This gear passes the torque to a micro servo's output wheel, so its small end is among the most stressed teeth in the product. It turns freely on a fixed 0.6 mm steel pin, resting at Z 0 on another gear, under a cover pad at Z 3.85.

Both partners share one axis, 4.2 mm away. The driver has eight teeth, module 0.25, 20°, tip diameter 2.65 mm, from Z -0.2 to 0.9. The output wheel has 22 teeth, module 0.28, tip diameter 6.50 mm, from Z 1.1 to 3.7. We need reductions of 3.125 and 2.75.

Room: 3.57 mm from the axis to the side walls, but only 1.8 mm radius above Z 2.05. A jam puts 26 mN m on the output wheel. Grease is allowed, and the air may be damp. Yearly need: 200,000.

In a jam the output wheel's teeth push back with 26 / 3.08 = 8.4 N, and that decides the small end. Its eight teeth at module 0.28 are shifted outward by a quarter module, and every root has a round fillet of 0.4 modules, because acetal cracks from sharp corners. The toothed length is 2.8 mm and covers the whole output wheel. At 2.97 mm across, it clears the narrow room above by 0.3 mm.

Acetal is strong for a moulded plastic and hardly swells in damp air. The margin in a jam is still small and has to be tested.

The lower wheel has 25 teeth at module 0.25 and is 0.9 mm thick; it clears the side walls by 0.18 mm. One moulding joins the two. Its bore of 0.63 mm runs free on the pin. The top ends at Z 3.7, which leaves 0.15 mm of end play under the pad.

The model, in CadQuery:

```python
"""Gear 3."""

import math
import cadquery as cq

UPPER_SEAM = 10.3
LIP_H = 0.5
DECK = UPPER_SEAM - LIP_H  # the gear deck lies sunk in the middle case
PRESSURE_ANGLE = 20
THIRD_FILLETS = (0.5, 0.55)
LAST_FILLETS = (0.4, 0.6)
BACKLASH, ROOT_PLAY = 0.025, 0.05  # the backlash comes off the wheels, so that the pinions keep their tips


def involute(angle):
    return math.tan(angle) - angle


class Teeth:
    def __init__(self, count, module, shift, thinning, tip_r, root_r, fillet):
        self.count = count
        self.module = module
        self.shift = shift
        self.thinning = thinning
        self.tip_r = tip_r
        self.root_r = root_r
        self.fillet = fillet

    @property
    def base_r(self):
        return self.count * self.module / 2 * math.cos(math.radians(PRESSURE_ANGLE))

    def half_angle(self, r):
        """Half the angle that a tooth takes at radius r."""
        pressure = math.radians(PRESSURE_ANGLE)
        thickness = self.module * (math.pi / 2 + 2 * self.shift * math.tan(pressure)) - self.thinning
        return math.degrees(thickness / (self.count * self.module) + involute(pressure) - involute(math.acos(min(self.base_r / r, 1))))

    def fillet_ends(self):
        """Where the root fillet touches the flank and the root circle, each as a radius and an angle from the tooth's middle."""
        radius = self.fillet * self.module
        foot_r = min(self.base_r, math.sqrt((self.root_r + radius) ** 2 - radius ** 2))
        to_centre = math.sqrt((self.root_r + radius) ** 2 - foot_r ** 2)
        flank_r = math.hypot(foot_r, to_centre - radius)
        span = math.degrees(math.atan2(to_centre, foot_r) - math.atan2(to_centre - radius, foot_r))
        return (flank_r, self.half_angle(flank_r)), (self.root_r, self.half_angle(flank_r) + span)


def stage(pinion, wheel, module, centres, shift, addenda, fillets):
    """A pinion and its wheel, which is shifted to mesh at these centres. The pinion's shift and both addenda are in modules."""
    pressure, both = math.radians(PRESSURE_ANGLE), pinion + wheel
    running = math.acos(both * module / 2 * math.cos(pressure) / centres)
    wheel_shift = (involute(running) - involute(pressure)) * both / (2 * math.tan(pressure)) - shift
    pinion_tip, wheel_tip = (pinion / 2 + shift + addenda[0]) * module, (wheel / 2 + wheel_shift + addenda[1]) * module
    return (Teeth(pinion, module, shift, 0, pinion_tip, centres - wheel_tip - ROOT_PLAY, fillets[0]),
            Teeth(wheel, module, wheel_shift, BACKLASH, wheel_tip, centres - pinion_tip - ROOT_PLAY, fillets[1]))


GEAR_CENTRES = 4.2
PINION_2, WHEEL_3 = stage(8, 25, 0.25, GEAR_CENTRES, 0.3, (1.0, 1.05), THIRD_FILLETS)
PINION_3, OUTPUT_WHEEL = stage(8, 22, 0.28, GEAR_CENTRES, 0.25, (1.05, 0.85), LAST_FILLETS)
FACE_1 = 0.6
FACE_2 = 0.9
FACE_3 = 0.9
OUTPUT_FACE = 2.6
WHEEL_GAP, END_PLAY, RUN_PLAY = 0.2, 0.15, 0.03
GATE_R, GATE_POCKET_D, GATE_POCKET_DEPTH = 2.05, 1.0, 0.25  # each wheel's gate scar lies sunk
THRUST_PAD_H = 0.15
BORE_CHAMFER = 0.1
GEAR_1_Z = DECK + THRUST_PAD_H
GEAR_2_Z = GEAR_1_Z + FACE_1 + WHEEL_GAP
GEAR_3_Z = GEAR_2_Z + FACE_2 + WHEEL_GAP
OUTPUT_Z = GEAR_3_Z + FACE_3 + WHEEL_GAP
ROOF_PAD_Z = OUTPUT_Z + OUTPUT_FACE + END_PLAY  # underside of the stop, the pin seat and the screw pad
PIN_D = 0.6


def polar(r, angle):
    return r * math.cos(math.radians(angle)), r * math.sin(math.radians(angle))


def gear_plan(z, teeth, first):
    """Spur teeth with one tooth at the angle first."""
    step, half = 360 / teeth.count, teeth.half_angle
    (fillet_r, fillet_angle), (root_r, root_angle) = teeth.fillet_ends()
    fillet = teeth.fillet * teeth.module
    foot_r = max(teeth.base_r, fillet_r)
    parts = (0, 0.1, 0.3, 0.62, 1) if teeth.count < 17 else (0, 0.46, 1)
    rising = [foot_r + (teeth.tip_r - foot_r) * part for part in parts]
    falling = rising[::-1]
    plan = cq.Workplane("XY", origin=(0, 0, z)).moveTo(*polar(root_r, first - root_angle))
    for k in range(teeth.count):
        at = first + k * step
        plan = plan.radiusArc(polar(fillet_r, at - fillet_angle), fillet)
        if foot_r > fillet_r:
            plan = plan.lineTo(*polar(foot_r, at - half(foot_r)))
        for middle, end in zip(rising[1::2], rising[2::2]):
            plan = plan.threePointArc(polar(middle, at - half(middle)), polar(end, at - half(end)))
        plan = plan.threePointArc(polar(teeth.tip_r, at), polar(teeth.tip_r, at + half(teeth.tip_r)))
        for middle, end in zip(falling[1::2], falling[2::2]):
            plan = plan.threePointArc(polar(middle, at + half(middle)), polar(end, at + half(end)))
        if foot_r > fillet_r:
            plan = plan.lineTo(*polar(fillet_r, at + fillet_angle))
        plan = plan.radiusArc(polar(root_r, at + root_angle), fillet)
        plan = plan.threePointArc(polar(root_r, at + step / 2), polar(root_r, at + step - root_angle))
    return plan.close()


def gap_toward(angle, teeth):
    return angle + 180 / teeth.count


wheel = WHEEL_3
face = FACE_3
pinion = PINION_3
height = ROOF_PAD_Z - END_PLAY - GEAR_3_Z
shaft_d = PIN_D
driven_from = 0
drives = 0

gear = (
    gear_plan(0, wheel, gap_toward(driven_from, wheel))
    .extrude(face)
    .union(gear_plan(face, pinion, drives).extrude(height - face))
    .faces(">Z")
    .workplane(origin=(0, 0, 0))
    .hole(shaft_d + RUN_PLAY)
)
gear = gear.edges(cq.selectors.NearestToPointSelector((0, 0, 0))).chamfer(BORE_CHAMFER)
gate_pocket = cq.Workplane("XY").center(0, GATE_R).circle(GATE_POCKET_D / 2).extrude(GATE_POCKET_DEPTH)

result = gear.cut(gate_pocket)
```
